Where a drive shaft in a robot's wrist meets a cross shaft at a right angle, this part passes on up to 30 N m, in both directions, to an equal gear of 18 teeth, module 4. Measured from the point where the axes cross, its shaft is 30 mm thick and ends at 32, with a key 5 wide and 18 long centred at 58, and the shaft's bearing (30 bore, 55 outside) has its near face at 108. The shaft is hollow: another, 17 thick, turns inside it and runs on past the crossing point, so the part must stay open right through. A 96 mm opening must pass over the part at assembly. It runs in grease, 400 a year.

Equal gears at a right angle make a mitre pair with a 72 mm pitch diameter. With 13 mm of face the mean radius is 31.4, so 30 N m presses the teeth with 955 N, which bends them to only about 65 MPa. Wear and shock from reversing matter more, hence case-hardened 16MnCr5.

The blank is turned, the teeth milled, the keyway broached, and the bore ground after hardening. The head is 78 across, well inside the 96 mm opening. I carry the hub back to 108, so that the gear rests on the bearing and needs no spacer to set its mesh. The hub is 44 thick, with 4.7 of steel over the keyway, and narrows to 37 at its end so that it touches the inner ring only. An M5 set screw at 80, past the key, keeps it there.

CAD program (CadQuery, mm):

```python
"""A5 bevel gear."""

import math
import cadquery as cq


def polar(r, angle, centre=(0, 0)):
    return centre[0] + r * math.cos(math.radians(angle)), centre[1] + r * math.sin(math.radians(angle))


arm_length = 1500
a4_rise = 47
small_key = (5, 5, 18, 3)  # width, height, length, sunk
housing_front = 1085
a4_face = housing_front + a4_rise - arm_length
module = 2.5
backlash = 0.1
pinion_teeth = 32
wheel_teeth = 64
idler_teeth = (56, 48)
idler_x = [-module * (wheel_teeth + n) / 2 for n in idler_teeth]
cross_x = [x - module * (n + pinion_teeth) / 2 for x, n in zip(idler_x, idler_teeth)]
bevel_module = 4
bevel_teeth = 18
bevel_face = 13
bevel_back = 42
a5_shaft = (30, 21, -190, arm_length + cross_x[0] - 32)


def turned(outline):
    """Revolves corners (r, z) about the z axis."""
    return cq.Workplane("XZ").polyline(outline).close().revolve(360, (0, 0), (0, 1))


def keyway(d, start, end, key):
    width, height, _, sunk = key
    top = d / 2 + height - sunk + 0.3
    return cq.Workplane("XY").box(top, width, abs(end - start)).translate((top / 2, 0, (start + end) / 2))


def set_screw_tap(z, hub, shaft):
    start, end = hub / 2 + 0.5, shaft / 2 - 1
    return cq.Workplane("ZX", origin=(0, end, z)).circle(5 / 2).extrude(start - end)


def flank_angle(r, teeth, m):
    """Half the angle of a 20 degree involute tooth gap at radius r."""
    pitch_r, pressure = m * teeth / 2, math.radians(20)
    roll = math.acos(min(pitch_r * math.cos(pressure) / r, 1))
    return math.degrees((math.pi * m / 2 + backlash) / 2 / pitch_r + math.tan(roll) - roll - math.tan(pressure) + pressure)


cone_length = bevel_module * bevel_teeth / math.sqrt(2)
toe_length = cone_length - bevel_face


def on_cone(length, height):
    """(r, z) of the point that lies length along the pitch cone and, at the heel's scale, height above it."""
    height *= length / cone_length
    return round((length + height) / math.sqrt(2), 3), round((length - height) / math.sqrt(2), 3)


def bevel_gap(length):
    """The outline of a tooth gap, square to the pitch cone at that distance from the apex."""
    teeth = bevel_teeth * math.sqrt(2)
    flank = [polar(r, flank_angle(r, teeth, bevel_module)) for r in (cone_length + bevel_module * h for h in (-0.75, 0.25, 1.4))]
    spots = [(u, -v) for u, v in flank[::-1]] + [(cone_length - 1.33 * bevel_module, 0)] + flank
    points = []
    for u, v in spots:
        r, z = on_cone(length, u - cone_length)
        points.append(cq.Vector(r, v * length / cone_length, z))
    arcs = [cq.Edge.makeThreePointArc(*points[k:k + 3]) for k in (0, 2, 4)]
    return cq.Wire.assembleEdges([*arcs, cq.Edge.makeLine(points[-1], points[0])])


bevel_head = [on_cone(toe_length, bevel_module), on_cone(cone_length, bevel_module), (bevel_module * bevel_teeth - bevel_back, bevel_back)]


def bevel_teeth_cut(blank):
    gap = cq.Workplane(obj=cq.Solid.makeLoft([bevel_gap(toe_length - 8), bevel_gap(cone_length + 1)], True))
    for k in range(bevel_teeth):
        blank = blank.cut(gap.rotate((0, 0, 0), (0, 0, 1), 360 * k / bevel_teeth))
    return blank


def bevel_wheel_outline(d, hub, collar_d, end):
    """A mitre wheel of bore d, whose hub ends in a collar against its bearing's inner ring."""
    nose = bevel_head[0][1]
    tail = [(hub / 2, end - (hub - collar_d) / 2), (collar_d / 2, end)]
    return [(d / 2, nose + 0.5), (d / 2 + 0.5, nose), *bevel_head, (hub / 2, bevel_back), *tail, (d / 2 + 0.5, end), (d / 2, end - 0.5)]


a5_bevel = (a5_shaft[0], 44, 37, cross_x[0] - a4_face)
a5_bevel_tap = set_screw_tap(80, 44, 30)

wheel = bevel_teeth_cut(turned(bevel_wheel_outline(*a5_bevel)))
wheel = wheel.cut(keyway(a5_bevel[0], 0, a5_bevel[3], small_key))
wheel = wheel.cut(a5_bevel_tap)

result = wheel
```
